A 7 mm polyurethane-jacketed cable enters the side of a thruster's round pod, and the gap round it must be closed. Take the point where the cable's centre crosses the pod's outside, 20 mm from the pod's axis, as datum.

The pod wall has a U-shaped notch round that point: 10.2 mm wide, open to the pod's front face 6 mm ahead, and 0.1 mm wider per side there. The wall is about 2 mm thick; its inner face is at radius 17.8 at the front and draws in by 1° to the rear. A flat metal lid closes the front face. The cable enters at 9° to the radius, square to the pod's axis, and bends at 21 mm radius. Seen from the front, it both leans and bends to the left on its way in.

Liquid epoxy is poured into the pod under vacuum and mustn't escape here. Later, people lift the thruster by its cable with up to 100 N. Sea water outside. 4,000 a year.

The seal has to hold liquid resin for one pour and cushion the cable for years. I mould it in TPU straight onto the jacket. Polyurethane fuses to polyurethane, so there is no leak path along the cable and nothing to slide.

The neck fills the notch and is 0.2 mm oversize on each side, falling to 0.1 mm at the front where the notch widens, so it is squeezed when pushed in from the open front. It ends flush with that front, where the lid closes it, and its outside follows the pod just under the surface.

Inside the wall a flange stands 1.5 mm beyond the notch all round the U, falling to 1.4 mm at the front, and is at least 1.5 mm thick. A pull on the cable draws it against the wall. The 100 N on about 45 mm² is 2.2 MPa, even before the hardened epoxy helps.

The bore follows the cable's path and its 9° lean.

The model, in CadQuery:

```python
"""Cable grommet."""

import math
import cadquery as cq

ROUND_DRAFT = 1
LEAN = math.tan(math.radians(ROUND_DRAFT))
WALL = 2.2
POD_R = 20
BASE_SPLIT_Z = 12
BASE_FRONT_Z = 27
CABLE_D = 7
CABLE_Z = 21
JACKET_BEND, JACKET_LEAN, JACKET_TURN = 3 * CABLE_D, 9, 38
NOTCH_W, GROMMET_R, GROMMET_SQUEEZE, GROMMET_FLANGE = 10.2, 19.8, 0.2, 1.5


def turned(*points):
    """A body of revolution about z from (radius, z) corners."""
    return cq.Workplane("XZ").polyline(points).close().revolve(360, (0, 0, 0), (0, 1, 0))


def notch(width):
    """A U round the cable, open to the base's front face."""
    return (
        cq.Workplane("XZ")
        .moveTo(-width / 2, BASE_FRONT_Z)
        .lineTo(-width / 2, CABLE_Z)
        .threePointArc((0, CABLE_Z - width / 2), (width / 2, CABLE_Z))
        .lineTo(width / 2, BASE_FRONT_Z)
        .close()
        .extrude(-POD_R)
    )


def jacket():
    """The cable, from outside the pod to its jacket's end."""
    lean, turn = math.radians(JACKET_LEAN), math.radians(JACKET_LEAN + JACKET_TURN)
    heading = (math.sin(lean), -math.cos(lean), 0)
    start = (-CABLE_D * heading[0], POD_R - CABLE_D * heading[1])
    end = (
        JACKET_BEND * (math.cos(lean) - math.cos(turn)),
        POD_R + JACKET_BEND * (math.sin(lean) - math.sin(turn)),
    )
    path = (
        cq.Workplane("XY", origin=(0, 0, CABLE_Z))
        .moveTo(*start)
        .lineTo(0, POD_R)
        .tangentArcPoint(end, relative=False)
    )
    section = cq.Plane(origin=(*start, CABLE_Z), xDir=(0, 0, 1), normal=heading)
    return cq.Workplane(section).circle(CABLE_D / 2).sweep(path)


def grommet_outline():
    """Neck and flange, in the pod's frame."""
    wall, low = POD_R - WALL, BASE_SPLIT_Z
    inside = wall - (BASE_FRONT_Z - low) * LEAN
    bore = inside - GROMMET_FLANGE
    neck = notch(NOTCH_W + 2 * GROMMET_SQUEEZE).intersect(
        turned((bore, low), (GROMMET_R, low), (GROMMET_R, BASE_FRONT_Z), (bore, BASE_FRONT_Z))
    )
    flange = notch(NOTCH_W + 2 * GROMMET_FLANGE).intersect(
        turned((bore, low), (inside, low), (wall, BASE_FRONT_Z), (bore, BASE_FRONT_Z))
    )
    return neck.union(flange)


def make_grommet():
    """Its origin is where the cable enters the pod."""
    return grommet_outline().cut(jacket()).translate((0, -POD_R, -CABLE_Z))


result = make_grommet()
```
